At the top of a cleaning robot's face, a depth camera looks down at the floor ahead. This piece holds it and closes the gap in the face.

Measure from the midpoint between two screw posts, on their rear-facing ends: forward, and up.

- Posts: 22 mm to each side, for 2.9 mm screws driven from behind.
- Opening in the face: 67 mm wide, from 4.7 mm up, lower corners about R28, open at the top.
- Roof panel: its lower edge is 48 mm up and its front edge 0.2 mm behind the post ends, 66.6 mm wide; it needs support at both front corners.
- Camera: 14 wide x 13 high seen from the front, centred 46.5 mm up, its face tilted 45° downward and between 15 and 30 mm forward.
- A lidar scans just above: nothing higher than 70 mm.
- White, visible; 3,000 a year.

This is a small visible cover with a camera seat, so it is moulded in white ABS with 2 mm walls.

A tongue fills the opening with 0.3 mm of gap all round. From it a snout, 37 mm wide at its root, juts forward. Its underside slopes at about 45° to match the camera's face, so the wall doesn't cut into the view. The camera's window runs straight forward rather than square to the slope. It then comes out with the mould's opening and needs no slide. It leaves 0.1 mm a side for glue.

Two ears, 9 mm wide and 2.5 mm thick, lie behind the posts and take the screws. The tongue's rounded corner curves away above them, so each ear runs on up to the inner face of the tongue's wall, 10 mm up at the ear's inner edge and 18 mm at its outer edge. It meets the full 2 mm wall across its width, about 24 mm². An ear that ended square, 10.5 mm up, would meet the wall over only about 4 mm², and a knock on the snout or a press on the roof panel could snap it off. Small rests at both sides end 48 mm up, and the roof panel's front corners sit on them. The top stays at 69 mm, under the lidar's view. A shallow outline, 0.6 mm deep, marks the front below the window.

The part in build123d (millimetres):

```python
"""Nose. x to the robot's right, y forward, z up from the floor; the brief's datum is at (0, 99.3, 263)."""

import math
from functools import cache
from build123d import *

THIN, WALL = 2.0, 2.5
DRAFT = 1.0
CLEAR = 3.3
SIDES = (1, -1)  # right, left


def rect(u0, u1, v0, v1, r=0):
    return [(u0, v0, r), (u1, v0, r), (u1, v1, r), (u0, v1, r)]


def around(at, wide, high, r=0):
    return rect(at[0] - wide / 2, at[0] + wide / 2, at[1] - high / 2, at[1] + high / 2, r)


def both(half):
    """A symmetric outline from the corners of its right half."""
    return [*half, *((-c[0], *c[1:]) for c in reversed(half))]


def pairs(*places):
    return [(s * u, *rest) for u, *rest in places for s in SIDES]


TONGUE, TONGUE_Y = both([(33.2, 268, 28), (33.2, 332, 0)]), (99.3, 115)
NOSE_SCREWS = pairs((22, 263))
NOSE_WINDOW = rect(-7, 7, 303, 316, 1.5)
DECK_LOW, DECK_TOP = 311, 332
SENSOR_ROOM = 0.1  # glue gap round a sensor in its window


def spot(axis, u, v, h):
    return Vector(*{"x": (h, u, v), "y": (u, h, v), "z": (u, v, h)}[axis])


def slope(degrees):
    return math.tan(math.radians(degrees))


def sketch(axis, corners, h, inset=0):
    """A closed outline through corners (u, v, radius), drawn in by inset."""
    flat, count = [Vector(*c[:2]) for c in corners], len(corners)
    hand = math.copysign(1, sum(flat[i - 1].cross(flat[i]).Z for i in range(count)))
    runs = []
    for i, corner in enumerate(corners):
        a, b = (flat[i] - flat[i - 1]).normalized(), (flat[(i + 1) % count] - flat[i]).normalized()
        point = flat[i] + Vector(0, 0, hand).cross(a + b) * (inset / (1 + a.dot(b)))
        turn = math.atan2(a.cross(b).Z, a.dot(b)) * hand
        if len(corner) > 2 and corner[2]:
            r = max(corner[2] - math.copysign(1, turn) * inset, 0.3)
            reach, sag = r * math.tan(abs(turn) / 2), r / math.cos(turn / 2) - r
            runs.append([point - a * reach, point + (b - a).normalized() * sag, point + b * reach])
        else:
            runs.append([point])
    runs, edges = [[spot(axis, p.X, p.Y, h) for p in run] for run in runs], []
    for run, following in zip(runs, runs[1:] + runs[:1]):
        if len(run) == 3:
            edges.append(Edge.make_three_point_arc(*run))
        if (following[0] - run[-1]).length > 1e-6:
            edges.append(Edge.make_line(run[-1], following[0]))
    return Wire(edges)


def stack(axis, corners, *levels):
    """A ruled loft through one outline at levels (height, inset)."""
    return Solid.make_loft([sketch(axis, corners, h, inset) for h, inset in levels], ruled=True)


def slab(axis, corners, h0, h1, inset=0):
    """A straight extrusion."""
    return Solid.extrude(Face(sketch(axis, corners, h0, inset)), spot(axis, 0, 0, h1 - h0))


def pad(axis, corners, h0, h1, inset=0, draft=DRAFT):
    """A drafted extrusion: full size at h0, narrower at h1."""
    return stack(axis, corners, (h0, inset), (h1, inset + abs(h1 - h0) * slope(draft)))


def ring(axis, at, *profile):
    """A closed profile of (height, diameter) revolved about the axis through at."""
    points = [spot(axis, at[0] + d / 2, at[1], h) for h, d in profile]
    return Solid.revolve(Face(Wire.make_polygon(points)), 360, Axis(spot(axis, *at[:2], 0), spot(axis, 0, 0, 1)))


def rod(axis, at, *profile):
    """A solid of revolution through (height, diameter)."""
    return ring(axis, at, (profile[0][0], 0), *profile, (profile[-1][0], 0))


def hole(axis, at, h0, h1, d=CLEAR):
    return rod(axis, at, (h0, d), (h1, d))


def cut(shapes):
    add(shapes, mode=Mode.SUBTRACT)


def mirrored(shapes):
    """Features of the right side, with their twins on the left."""
    return [twin for shape in shapes for twin in (shape, shape.mirror(Plane.YZ))]


def nose_body(w):
    rear, front = TONGUE_Y
    tongue = pad("y", TONGUE, rear - 2 * w, 120, w) & slab("x", [(80, 250), (front, 250), (front, 311), (rear + 1.7, DECK_TOP), (rear + 1.7, 340), (80, 340)], -40, 40, w)
    snout = pad("y", rect(-18.5, 18.5, 296, DECK_TOP - 0.6), rear + 2 - 2 * w, 135, w, draft=3) & slab("x", [(80, 280), (93, 280), (131, 317), (123, 334), (80, 334)], -40, 40, w)
    return tongue.fuse(snout)


@cache
def make_nose():
    rear, front = TONGUE_Y
    with BuildPart() as nose:
        add(nose_body(0))
        add([slab("y", around((x, z + 9), 9, 27, 3), rear - WALL, rear + 0.01) for x, z in NOSE_SCREWS])  # ears, which the hollow trims to the inner face of the tongue's wall
        cut([nose_body(THIN), slab("y", NOSE_WINDOW, 110, 140, -SENSOR_ROOM), *(hole("y", at, 90, 100) for at in NOSE_SCREWS)])
        add(mirrored([pad("y", rect(31.2, 33.1, DECK_LOW - 13, DECK_LOW), rear, rear - 3.8, draft=0.6)]))  # rests for the roof panel
        cut(slab("y", rect(-10.8, 10.8, 281, 300, 3), front - 0.6, front + 1) - slab("y", rect(-10.8, 10.8, 281, 300, 3), front - 1, front + 2, 1))
    return nose.part


result = make_nose()
```
